Three wires, two of 3 mm and one of 2 mm, drop through an aluminium housing onto a circuit board, and vibration must not let the metal cut into them. Design the insulator between wires and metal. From the board's face, the opening in the metal starts 0.8 mm up and ends at a closed roof 7.4 mm up. It measures 9.4 x 10.6 mm with 3 mm corner radii. The two thick wires are soldered 1.7 mm from its centre towards one 10.6 mm side, 2.3 mm to left and right. The thin one lies 1.7 mm the other way, on the centreline. All three enter through that other side, by a 9 mm bore whose axis is 4.6 mm above the board. The bore runs on to the opening's middle, and cuts up to 1.7 mm into the roof. A nylon sleeve lines it to 8 mm and ends 0.3 mm short of the opening. It must stay put while the board is fitted from below. Yearly need: 1,200.

I line the opening's sides and roof with a collar of EPDM, moulded in one piece. Rubber insulates, takes the vibration and holds itself in place. The outside is 0.15 mm larger all round than the opening, so it stays up by its own squeeze while the board is offered up. A 0.3 mm chamfer on the top edge starts it into the hole.

The height is 7.4 mm, from board to roof, so no metal is left bare in the 0.8 mm step above the board. Inside, the collar is moulded to 7.4 x 8.6 mm, with a wall of 1.15 mm. Below the collar's roof nothing backs the wall from within, so the squeeze moves it inward and hardly changes its thickness: in place, it leaves about 7.1 x 8.3 mm. At the top the roof backs it, and is itself squeezed by 3%. A thick wire's surface lies 1.5 mm from the metal, so 1.15 mm of that is rubber and 0.35 mm is free room.

On the side of the bore a notch 7.4 mm wide lets the wires in. It stops 1.1 mm above the board, so the collar's foot remains a closed ring.

A collar round the sides alone would leave the metal roof bare. The bore ends there in a metal edge 0.7 mm from the thin wire's surface, and vibration could rub the wire against it. So the collar has a 1 mm roof of the same rubber within its 7.4 mm height. The notch ends under that roof, 6.4 mm above the board, and its 5.3 mm of height still passes the thin wire above the thick ones (2 + 3 = 5 mm). The inside of the nylon sleeve reaches 2.2 mm higher than the notch, so I ask the wiring's designer to lead the thin wire out of it with its centre at most 5.4 mm above the board.

The model, in CadQuery:

```python
"""Roofed rubber collar between the wires and the metal. The board's face is at z = -1.4 and the opening's centre at x = -22, y = 0; the wires come in from -x, through the notch."""

import cadquery as cq

UNDER_Z = -0.6
SUPPLY_X, SUPPLY_Y, THROTTLE_X = -20.3, 2.3, -23.7  # where the wires are soldered: the thick ones at SUPPLY_X, the thin one at THROTTLE_X
LEAD_ROOM, LEAD_WINDOW_X, LEAD_WINDOW_Z = 3, (SUPPLY_X + THROTTLE_X) / 2, 6  # LEAD_ROOM: from the middle of a pad to the metal
LINER_WALL, LINER_GRIP, LINER_NOTCH_W, LINER_SILL_Z = 1, 0.15, 7.4, -0.3  # the collar's inside and outside are set off from the opening by LINER_WALL and LINER_GRIP; its roof is LINER_WALL thick
ESC_BOSS_H = 0.8
ESC_TOP = UNDER_Z - ESC_BOSS_H


def lead_window(grow=0.0):
    """The opening in the metal, grown all round; two of its corners are struck round the thick wires' pads."""
    room = LEAD_ROOM + grow
    return (
        cq.Sketch()
        .push([(LEAD_WINDOW_X, 0)])
        .rect(SUPPLY_X - THROTTLE_X + 2 * room, 2 * (SUPPLY_Y + room))
        .reset()
        .vertices()
        .fillet(room)
    )


base = cq.Workplane("XY", origin=(0, 0, ESC_TOP))
cavity = base.placeSketch(lead_window(-LINER_WALL)).extrude(LEAD_WINDOW_Z - LINER_WALL - ESC_TOP)
notch = cq.Workplane("XY", origin=(THROTTLE_X - 2 * LEAD_ROOM, 0, LINER_SILL_Z)).box(
    2 * LEAD_ROOM, LINER_NOTCH_W, LEAD_WINDOW_Z - LINER_WALL - LINER_SILL_Z, centered=(False, True, False)
)

liner = (
    base.placeSketch(lead_window(LINER_GRIP))
    .extrude(LEAD_WINDOW_Z - ESC_TOP)
    .faces(">Z")
    .edges()
    .chamfer(2 * LINER_GRIP)
    .cut(cavity)
    .cut(notch)
)

result = liner
```
